- Removable back of a robot's electronics tower, with its ventilation. Datum: tower middle, underside of the base plate.
- Outside line (y, z): from the roof's edge near (69, 785) to (90, 764), (90, 213), (220, 147), (220, -5).
- Left neighbour: a shell rim at x = -133. Right neighbour: a shell's inner face at x = 137 above z = 199, and at x = 200 below.
- A frame beam's top lies at z = 0, as far as x = -70.
- Fixing points, M5: x = ±115 at z = 259 and 579; x = -115 and 178 at z = 35.
- An 80 mm fan at x = 0, z = 520, and an outlet at x = 30, z = 75. Each has a splash-proof filter grille outside, held by M4 screws on a 71.5 mm square. The fan has threads; the outlet has nothing behind it.
- A 4 x 4 mm sponge strip is glued inside, up both sides and across under the roof's edge.
- Rain; handled at each service. 30 a year.

The line is straight between its corners, so one bent sheet follows it: 1.5 mm 5052-H32, laser-cut, with three bends of 4 mm inside radius. This alloy bends without cracking, and powder coating protects it.

The sheet runs from x = -132.5 to 136.5 above the step and to 199.5 below it. That leaves 0.5 mm at each shell, which the sponge strip behind it closes against rain. A notch at the foot clears the frame beam.

Six 5.5 mm holes match the fixing points, so the whole back comes off in one piece. Each vent is a 70 mm opening. The fan's screws pass 4.5 mm holes into its own threads. At the outlet the holes are 5.4 mm, for clinch nuts, because nobody can hold a loose nut there.

Hands meet the long edges at service, so both sides of the cut rim are broken by 0.3 mm.

CAD program (CadQuery, mm):

```python
"""Rear cover. The fan blows in through the upper filter; the air leaves through the lower one."""

import cadquery as cq

SIDES = (-1, 1)
EDGE_BREAK = 0.3  # brushed onto the cut edges of long pieces that a hand meets
CLEARANCE = {3: 3.4, 4: 4.5, 5: 5.5, 6: 6.6, 8: 9}
BAR = 20
BEAM_W = 60
STAND_X = (67, 675)
TIE_X = 20
BEAM_X = (STAND_X[0] + TIE_X, STAND_X[1] - TIE_X)
TOWER_X = 187
HALF = 142
BAY_X = 205
SHELL_T = 5
SHEET_T = 1.5
SHEET_R = 4
REAR_Y = 90
BAY_REAR_Y = 220
HEM_Z = -5
KNEE_Z = 147
LEDGE_Z = 204
WAIST_Z = 213
ROOF_Z = 786
EAVE = 22
ROOF_END_Y = REAR_Y - EAVE
SEAM = 0.5
RIM_H = 9
BASE_T = 5
DECK_T = 4
LEG_L = 130
BOSS = 12
DECK_Z = BASE_T + LEG_L
POST_Z = DECK_Z + DECK_T
POST_X, BAY_LEG_X = (x - SHELL_T - BOSS - BAR / 2 for x in (HALF, BAY_X))
POST_COVER = (120, 440)
LEG_COVER = 30
FAN_Z = 520
FAN_SCREW = 71.5
OUTLET_AT = (30, 75)
VENT_D = 76
CLINCH_D = 5.4
REAR_LINE = [(ROOF_END_Y + SHEET_T, ROOF_Z - SHEET_T), (REAR_Y, ROOF_Z - EAVE), (REAR_Y, WAIST_Z), (BAY_REAR_Y, KNEE_Z),
             (BAY_REAR_Y, HEM_Z)]
COVER_X = (-HALF + RIM_H + SEAM, HALF - SHELL_T - SEAM, BAY_X - SHELL_T - SEAM)
POST_SCREWS = [(s * POST_X, POST_Z + z) for s in SIDES for z in POST_COVER]
LEG_SCREWS = [(x, BASE_T + LEG_COVER) for x in (-POST_X, BAY_LEG_X)]


def folded(line, t, r, x0, x1):
    """A bent sheet from x0 to x1: one face follows line, the metal lies to its right."""
    ways = [(cq.Vector(*b) - cq.Vector(*a)).normalized() for a, b in zip(line, line[1:])]
    far, inside, outside = [], [], []
    for p, a, b in zip(line, [ways[0], *ways], [*ways, ways[-1]]):
        k = t / (1 + a.dot(b))
        q = (p[0] + (a + b).y * k, p[1] - (a + b).x * k)
        far.append(q)
        turn = a.cross(b).z
        if abs(turn) > 1e-9:
            inside.append(p if turn > 0 else q)
            outside.append(q if turn > 0 else p)
    sheet = cq.Workplane("YZ", origin=(x0, 0, 0)).polyline(line + far[::-1]).close().extrude(x1 - x0)
    for corners, radius in ((inside, r), (outside, r + t)):
        for y, z in corners:
            corner = cq.selectors.NearestToPointSelector(((x0 + x1) / 2, y, z))
            sheet = sheet.edges(corner).fillet(radius)
    return sheet


def cover_sheet(line, waist, knee):
    """A cover between the shells: wider under the ledge, and notched for the near side beam."""
    slope = (cq.Vector(*knee) - cq.Vector(*waist)).normalized()
    step = cq.Vector(*waist) + slope * ((LEDGE_Z - SHELL_T - 1 - WAIST_Z) / slope.y)
    square = cq.Vector(-slope.y, slope.x) * 5
    inner, outer = step - square, step + square
    over_ledge = (
        cq.Workplane("YZ", origin=(COVER_X[1], 0, 0))
        .polyline([(inner.x, inner.y), (outer.x, outer.y), (outer.x, ROOF_Z + 1),
                   (-outer.x, ROOF_Z + 1), (-outer.x, inner.y)])
        .close()
        .extrude(BAY_X)
    )
    notch_x = BEAM_X[0] + BEAM_W / 2 + 1 - TOWER_X
    notch = cq.Workplane("XY", origin=(-HALF, -2 * BAY_REAR_Y, 2 * HEM_Z)).box(
        notch_x + HALF, 4 * BAY_REAR_Y, SEAM - 2 * HEM_Z, centered=False
    )
    return folded(line, SHEET_T, SHEET_R, COVER_X[0], COVER_X[2]).cut(over_ledge).cut(notch)


def through(edge):
    return abs(edge.Length() - SHEET_T) < 0.01


def break_cut_edges(sheet):
    """On both faces of a cover, all along its cut rim."""
    return (
        sheet.faces()
        .filter(lambda face: any(through(edge) for edge in face.Edges()))
        .edges()
        .filter(lambda edge: not through(edge))
        .chamfer(EDGE_BREAK)
    )


def wall_holes(y, screws, vent, vent_screw_d):
    """The screw holes and the vent in the upright wall whose rear face is at y."""
    u, v = vent
    s = FAN_SCREW / 2
    return (
        cq.Workplane("XZ", origin=(0, y, 0))
        .pushPoints(screws)
        .circle(CLEARANCE[5] / 2)
        .pushPoints([vent])
        .circle((VENT_D - 6) / 2)
        .pushPoints([(u + i * s, v + j * s) for i in SIDES for j in SIDES])
        .circle(vent_screw_d / 2)
        .extrude(SHEET_T)
    )


result = (
    break_cut_edges(cover_sheet(REAR_LINE, REAR_LINE[2], REAR_LINE[3]))
    .cut(wall_holes(REAR_Y, POST_SCREWS, (0, FAN_Z), CLEARANCE[4]))
    .cut(wall_holes(BAY_REAR_Y, LEG_SCREWS, OUTLET_AT, CLINCH_D))
)
```
